We need a small carrier that joins a motor's winding to its three supply leads, 120,000 a year. Take the motor's axis as centre, the leads' direction as 0°, and the seat under the carrier as height 0.

It is bonded on three feet at 60, 180 and 300°, each 2.9 mm wide and reaching 4.75 mm out. A 5.6 mm collar stands up through its middle. Three winding tails of 0.5 mm come down at 3.93 mm radius, at −20, 0 and 20°. The leads, 0.8 mm thick at 0.9 mm pitch, arrive from outside and are soldered underneath; a 2.5 mm long shrink sleeve then covers the joints.

Wire links of the winding lie 0.85 mm above the seat. The motor's turning ring, 13.9 mm across, runs 1.35 mm above it. Current is 3 A steady and 12 A in bursts.

The carrier has to insulate, take solder and stay flat under the winding, so it is a routed printed board in FR4. At 0.6 mm thick it leaves 0.25 mm below the wire links.

A 9.9 mm disc covers the three feet for bonding. Its 5.8 mm hole drops over the collar with 0.1 mm all round. The tails pass through 0.65 mm holes, which lie between two feet, so their joints can be reached from below.

The leads need a place outside the winding. A tongue 4 mm wide runs out to 8 mm from the axis: the three leads span 2.6 mm, which leaves 0.7 mm on either side, and the sleeve can grip the tongue beyond the disc. The corners, inner and outer, are rounded by 0.6 mm; the inner ones suit a routing cutter and spread the pull of the leads.

Bare FR4 takes no solder and joins no tail to its lead, so the underside carries three separate copper tracks, 0.7 mm wide and 0.07 mm thick, each from a 1.1 mm pad round a tail hole to the joint of one lead, 6.2 to 7.5 mm from the axis. At the leads' pitch they lie 0.2 mm apart. From tail to joint each is about 2.5 mm long and has 0.9 mΩ, so it gives off 0.008 W at 3 A and 0.13 W at 12 A; its middle then runs only some 2 °C warmer than its ends. The copper stays over 0.4 mm clear of the feet, so the board still lies flat on them. Each lead is bared over its joint, and its insulation starts beyond the copper.

The winding's tails end level with the seat, which is too short for a joint on the pads. The winding's designer is asked to let them reach 0.5 mm below it.

The model, in CadQuery:

```python
"""Terminal board."""

import math
import cadquery as cq

COLLAR_D = 5.6
TERMINAL_D, TERMINAL_T, TONGUE_L, TONGUE_W = 9.9, 0.6, 8, 4
TAIL_R = 3.93
TAIL_ANGLES = (-20, 0, 20)
TAIL_HOLE = 0.65
LEAD_PITCH = 0.9
TRACK_W, TRACK_T, TAIL_PAD_D = 0.7, 0.07, 1.1  # copper, on the underside
JOINT_FROM, JOINT_TO = 6.2, 7.5  # where the leads are soldered on, from the motor's axis


def polar(radius, degrees):
    return radius * math.cos(math.radians(degrees)), radius * math.sin(math.radians(degrees))


def make_terminal_board():
    tails = [polar(TAIL_R, angle) for angle in TAIL_ANGLES]
    outline = (
        cq.Sketch()
        .circle(TERMINAL_D / 2)
        .push([(TONGUE_L / 2, 0)])
        .rect(TONGUE_L, TONGUE_W)
        .reset()
        .clean()
        .vertices()
        .fillet(0.6)
        .reset()
        .circle(COLLAR_D / 2 + 0.1, mode="s")
        .push(tails)
        .circle(TAIL_HOLE / 2, mode="s")
        .reset()
    )
    board = cq.Workplane("XY").placeSketch(outline).extrude(TERMINAL_T)

    # Three copper tracks, each from a pad round a tail's hole to the joint of one lead
    half = TRACK_W / 2
    tracks = cq.Sketch().push(tails).circle(TAIL_PAD_D / 2).reset()
    for (tail_x, tail_y), y in zip(tails, (-LEAD_PITCH, 0, LEAD_PITCH)):
        tracks = tracks.polygon([
            (tail_x, tail_y - half), (JOINT_FROM, y - half), (JOINT_TO, y - half),
            (JOINT_TO, y + half), (JOINT_FROM, y + half), (tail_x, tail_y + half),
            (tail_x, tail_y - half),
        ])
    tracks = tracks.clean().push(tails).circle(TAIL_HOLE / 2, mode="s").reset()
    return board.union(cq.Workplane("XY").placeSketch(tracks).extrude(-TRACK_T))


result = make_terminal_board()
```
